This lever holds a charged spring drive until a small release shaft turns. Origin at its Ø12 pivot; x right, z up, mm.

A wheel centred at (108, 5) turns clockwise and carries a Ø12 pin at radius 45, standing 7.5 proud. The lever must stop the pin at (108, −40), against 490 N to the left. The pin must then pass freely once the lever has turned 6° clockwise.

The release shaft, Ø14, is centred at (−70, 0). The lever's other end bears up against its underside; when the shaft turns, a notch lets that end rise through.

A 17 N spring, 43 between hooks, pulls left to a peg at (−43, 28). A Ø6 peg at (−7.3, 17.9) must stop the unloaded lever 1° anticlockwise of its holding position. The layer is free for 9.9 mm from the wheel's face. 600 a year, thousands of operations each.

Two small contacts carry the load: the nose on the pin and the edge under the shaft. I cut the lever from 6 mm 16MnCr5 plate, case-harden it and grind both contacts.

A straight arm to the nose would stand in the pin's way, which sweeps 51 mm round the wheel's centre. So the arm goes down to an elbow at (58, −52) and comes up to the nose from below. After 6° the nose clears the pin by about 1 mm.

The nose has a small flat square to the load. The 490 N act 44 mm from the pivot, 21 N m, which the other end passes on at 70 mm: some 310 N on the release shaft. A light load there keeps the release light.

The holding edge lies at z −7.05, just under the shaft, and ends 0.15 past its centre. Below it a round rim follows through the notch. The spring's lug, at (0, 28), also rests against the stop peg. Around the pivot the hub's radius is 14.

The model, in FreeCAD:

```python
"""Closing pawl. Its nose stops the pin on the ratchet wheel, just past the spring's dead centre.
The solid's origin is the pivot; y here is the brief's z, and the thickness runs along z.
CLOSE_AT, CAM_AT, HALF_MOON (the release shaft), LATCH_AT (the pivot) and STOP_PIN_AT count from the machine's middle at floor level."""

import FreeCAD as App
import Part
from FreeCAD import Vector
from math import acos, atan2, cos, degrees, radians, sin, sqrt

O = Vector(0, 0, 0)
UP = Vector(0, 0, 1)


def polar(radius, angle, about=O):
    return about + Vector(radius * cos(radians(angle)), radius * sin(radians(angle)), 0)


def heading(a, b):
    return degrees(atan2(b.y - a.y, b.x - a.x))


def layer(start, thickness):
    return start, start + thickness


def thick(span):
    return span[1] - span[0]


RUN = 0.05
CLOSE_AT = Vector(-59, 251.5, 0)
CAM_AT = Vector(95, 245, 0)
LATCH_Y = layer(55, 6)
PIN_D = 12
HALF_MOON = CLOSE_AT - Vector(24, 11.5, 0)
LATCH_REACH = 70
LATCH_AT = HALF_MOON + Vector(LATCH_REACH, 0, 0)
MOON_D = 14
LATCH_RIM = 70.5
LATCH_DROP = MOON_D / 2 + RUN
LATCH_EDGE = Vector(12 - LATCH_REACH, -LATCH_DROP, 0), Vector(-sqrt(LATCH_RIM**2 - LATCH_DROP**2), -LATCH_DROP, 0)  # from the latch's pivot
LATCH_HUB_R = 14
LATCH_BACK, LATCH_BELLY = Vector(0, 13, 0), Vector(0, -12, 0)  # from here a latch's back runs to its edge, and its belly to the end of its rim
LUG_R = 4
LUG_HOLE = 3
STOP_PIN_AT = polar(45, 270, CAM_AT)
STOP_PIN_D = 12
NOSE_R = 5
NOSE_FLAT = 0.2
NOSE_ANGLE = 182
NOSE_AT = polar(STOP_PIN_D / 2 + NOSE_R + RUN, NOSE_ANGLE, STOP_PIN_AT) - LATCH_AT
ELBOW_AT, ELBOW_R, WRIST_AT, WRIST_R = Vector(58, -52, 0), 10, NOSE_AT + Vector(-5, -15, 0), 8  # the closing pawl reaches round the stop pin's way
LATCH_LUG = polar(28, 90)


def plate(edges):
    """A plate of the latch's thickness inside a closed outline."""
    return Part.Face(Part.Wire(edges)).extrude(UP * thick(LATCH_Y))


def hole(place, diameter):
    return Part.makeCylinder(diameter / 2, thick(LATCH_Y), place)


def outline(points):
    """A polygon through the points."""
    return plate(Part.makePolygon(points + points[:1]).Edges)


def arm(a, radius_a, b, radius_b):
    """Two round ends and the tangents between them."""
    way, spread = heading(a, b), degrees(acos((radius_a - radius_b) / (b - a).Length))
    left_a, right_a, left_b, right_b = [polar(r, way + s * spread, p) for p, r in ((a, radius_a), (b, radius_b)) for s in (1, -1)]
    return plate([Part.Arc(left_a, polar(radius_a, way + 180, a), right_a).toShape(), Part.makeLine(right_a, right_b),
                  Part.Arc(right_b, polar(radius_b, way, b), left_b).toShape(), Part.makeLine(left_b, left_a)])


def sector(radius, start, end, apex=O):
    first, last = polar(radius, start), polar(radius, end)
    return plate([Part.makeLine(apex, first), Part.Arc(first, polar(radius, (start + end) / 2), last).toShape(), Part.makeLine(last, apex)])


def ease(solid, radius):
    """Rounds the sharp inside corners of a plate's outline."""
    sharp = []
    for edge in solid.Edges:
        if edge.BoundBox.ZLength < thick(LATCH_Y) / 2:
            continue
        corner = edge.CenterOfMass
        walls = [f for f in solid.Faces if any(edge.isSame(e) for e in f.Edges)]
        a, b = [f.normalAt(*f.Surface.parameter(corner)) for f in walls]
        # square to the corner's bisector there is material only if the corner is hollow
        beside = (a + b).cross(UP).normalize() * 0.05
        if (a - b).Length > 0.35 and solid.isInside(corner + beside, 1e-6, False):
            sharp.append(edge)
    return solid.makeFillet(radius, sharp)


def latch_tail(sweep):
    """The edge that bears on a half-moon, and the rim that then runs through its notch."""
    tip = heading(O, LATCH_EDGE[1])
    return [sector(LATCH_RIM, tip, tip + sweep, Vector(0, -LATCH_DROP, 0)),
            outline([LATCH_BACK, LATCH_EDGE[0], polar(LATCH_RIM, tip + sweep), LATCH_BELLY])]


blank = arm(O, LATCH_HUB_R, ELBOW_AT, ELBOW_R).multiFuse([
    arm(ELBOW_AT, ELBOW_R, WRIST_AT, WRIST_R),
    arm(WRIST_AT, WRIST_R, NOSE_AT, NOSE_R + NOSE_FLAT),
    *latch_tail(9),
    arm(O, LUG_R, LATCH_LUG, LUG_R),
]).removeSplitter().Solids[0]
piece = ease(blank, 2)

flat = Part.makeBox(2, 2 * NOSE_R, thick(LATCH_Y), Vector(-1, -NOSE_R, 0))
flat = flat.rotated(O, UP, NOSE_ANGLE).translated(polar(-NOSE_R - 1, NOSE_ANGLE, NOSE_AT))
piece = piece.cut(flat)
piece = piece.cut(hole(LATCH_LUG, LUG_HOLE))
piece = piece.cut(hole(O, PIN_D))

result = piece
Part.show(result)
```
